- Handle for a sliding window in front of a syringe; a fingertip lifts it with up to 13 N.
- Datum: middle of the lower edge of the opening in the cover; z up, mm.
- Cover: front face curved to a 190 radius, 2.4 thick; opening 52.6 wide, 173 high, its corners rounded to 4.
- Window: 1.5 thick, behind the cover, its front face at radius 187.3. Two 2.2 mm thread-forming screws come through it from behind at (±14, 3.2).
- The handle must stop the window at both ends, with at least 150 of travel.
- An M2.5 × 6 set screw locks it shut, entering a 2.8 hole in the cover at (0, −3).
- It may stand 12 proud of the cover.
- 600 a year; the tool has no side actions.

Two bosses reach back through the opening to the window and take its screws. They are 6.4 mm across and centred 3.2 mm above the edge, so they rest on it when the window is shut: that is the lower stop. A lip along the top, 44 mm wide, fills the gap to the window and meets the opening's upper edge after 165.8 mm.

The body is an ABS shell with 1.8 mm walls, 57.6 mm wide, so it hides the opening's lower corners. It stands 8 mm proud and keeps 0.3 mm off the cover as it slides. The front has two faces: a bar leaning 14°, and under it a crescent that falls back at 28°, where the fingertip pushes up.

A third boss holds the lock screw. Everything is drawn front to back, the way the mould opens; only the M2.5 thread is cut afterwards.

The part in CadQuery (millimetres):

```python
"""Window pull."""

import cadquery as cq
from math import radians, tan

BACK = cq.Vector(0, 1, 0)


def slope(angle):
    return tan(radians(angle))


wall = 2.4
boss_pilot = 1.8
nose_y = -162.8
nose_r = 190
nose_centre = nose_y + nose_r
opening_z = 151
window_r = nose_r - wall - 0.3
pull_half, pull_top, pull_side, pull_low, pull_proud, pull_r, pull_lean = 28.8, 158.4, 152.2, 143, 8, 95, 14
crescent_half, crescent_lean = 25.6, 28
pull_wall, pull_boss = 1.8, 6.4
window_lock_z = 148
pull_screws = [(x, opening_z + pull_boss / 2) for x in (-14, 14)]
pull_lip = (22, 0.2, 1.6)  # closes the gap to the window, and is the upper stop


def cone(point, r0, r1, length):
    """A cone that runs back from a point, from radius r0 to r1."""
    return cq.Solid.makeCone(r0, r1, length, cq.Vector(*point), BACK)


def nose(r):
    """A round post about the nose's centre, taller than the pull."""
    return cq.Workplane("XY", origin=(0, nose_centre, -20)).circle(r).extrude(21)


def pull_face(body, inset):
    """Trims to the crowned front of the bar, and to the crescent that leans back under it."""
    crease = pull_top - pull_side
    for y, z, lean in ((0, 0, pull_lean), (crease * slope(pull_lean), -crease, crescent_lean)):
        crown = (
            cq.Workplane("XY")
            .cylinder(60, pull_r - inset)
            .translate((0, pull_r, 0))
            .rotate((0, 0, 0), (1, 0, 0), lean)
            .translate((0, nose_y - pull_proud + y, z))
        )
        body = body.intersect(crown)
    return body


def pull_form(inset):
    side, low, half, horn = pull_side - pull_top + inset, pull_low - pull_top + inset, pull_half - inset, crescent_half - inset / 2
    form = (
        cq.Workplane("XZ", origin=(0, nose_y + 2.5, 0))
        .moveTo(-horn, side)
        .threePointArc((0, low), (horn, side))
        .lineTo(half, side)
        .lineTo(half, -inset)
        .lineTo(-half, -inset)
        .lineTo(-half, side)
        .close()
        .extrude(pull_proud + 4, taper=1)
    )
    return pull_face(form, inset)


def make_pull(lock_hole=2.5):
    """The window's handle; its two bosses run in the cover's opening, and a third holds the lock screw.

    z = 0 is its top, 7.4 above the opening's lower edge when shut; y = 0 lies 162.8 behind the cover's front.
    """
    root = nose_y - pull_proud
    bosses, lock = [(x, root, z - pull_top) for x, z in pull_screws], (0, root, window_lock_z - pull_top)

    pull = pull_form(0).cut(pull_form(pull_wall))
    pull = pull.union(
        cq.Workplane(obj=cone(lock, pull_boss / 2 - 0.3, pull_boss / 2 - 0.3 - 10 * slope(0.6), 10))
    )
    pull = pull.cut(nose(nose_r + 0.3))

    for p in bosses:
        boss = cone(p, pull_boss / 2 + 8 * slope(0.6), pull_boss / 2 - 5 * slope(0.6), 13)
        pull = pull.union(cq.Workplane(obj=boss))

    lip = (
        cq.Workplane("XY")
        .box(2 * pull_lip[0], 7, pull_lip[2] - pull_lip[1], centered=(True, False, False))
        .translate((0, nose_y - 2, -pull_lip[2]))
    )
    pull = pull_face(pull.union(lip), 0).cut(nose(window_r))

    # Cored holes for thread-forming screws, with draft.
    depth = 7.5
    for x, y, z in bosses:
        pilot = cone((x, y + 12 - depth, z), boss_pilot / 2 + 0.05 - depth * slope(0.6), boss_pilot / 2 + 0.05, depth)
        pull = pull.cut(cq.Workplane(obj=pilot))

    screw = cq.Workplane("XZ", origin=lock).circle(lock_hole / 2).extrude(-(pull_proud + 1))
    return pull.cut(screw)


result = make_pull()
```
